Each microphone of a talking robot needs a sound duct through the chest. Its outer end is in plain sight of the residents.

All depths run inward from the chest's outer face. The chest wall is 3 mm thick and has an 11 mm hole for each duct; the holes are 36 mm apart. The microphone is a 6 mm capsule on a circuit board whose face lies 19 mm deep. The capsule reaches forward to 13.6 mm. It wears a silicone boot, 4 mm long and 8.3 mm across, which lies between 14 and 18 mm deep and must seal in your duct, so that no sound from inside the body gets in. The duct must not touch the board.

There is no load beyond a wiping cloth with disinfectant. We need 800 a year.

Sealing at the capsule decides the shape. The duct is a tube that reaches 18 mm deep, so it covers the whole boot and stays 1 mm off the board. Its bore is 8 mm: the 8.3 mm boot goes in with a light squeeze and closes the gap all round. A 0.4 mm chamfer at the inner end guides the boot in.

The shank is 10.9 mm across, which leaves 0.1 mm in the chest's hole for adhesive. A rim of 15 mm stops it at the surface, covers the edge of the hole and stands 1.5 mm proud. Its outer corner is chamfered for the cloth, and the mouth of the bore opens by 1 mm all round.

I turn it from 6061 bar. Aluminium gives a clean metal rim that disinfectant wipes do not rust, and all the round surfaces come out concentric.

The part in build123d (millimetres):

```python
"""Microphone ring."""

from build123d import *

MIC_HOLE = 11
MIC_BORE = 8
MIC_RING = 15
MIC_RIM = 1.5
MIC_L = 18


def turned(*outline):
    """A body of revolution about Z from its outline (r, z)."""
    with BuildPart() as piece:
        with BuildSketch(Plane.XZ):
            Polygon(*outline, align=None)
        revolve(axis=Axis.Z)
    return piece.part


RING_PLAY, MIC_LEAD = 0.1, 0.4

r, b, o = (MIC_HOLE - RING_PLAY) / 2, MIC_BORE / 2, MIC_RING / 2

result = turned((b, MIC_LEAD - MIC_L), (b + MIC_LEAD, -MIC_L), (r - 0.5, -MIC_L), (r, 0.5 - MIC_L), (r, 0), (o, 0), (o, MIC_RIM - 0.5), (o - 0.5, MIC_RIM), (b + 1, MIC_RIM), (b, MIC_RIM - 1))
```
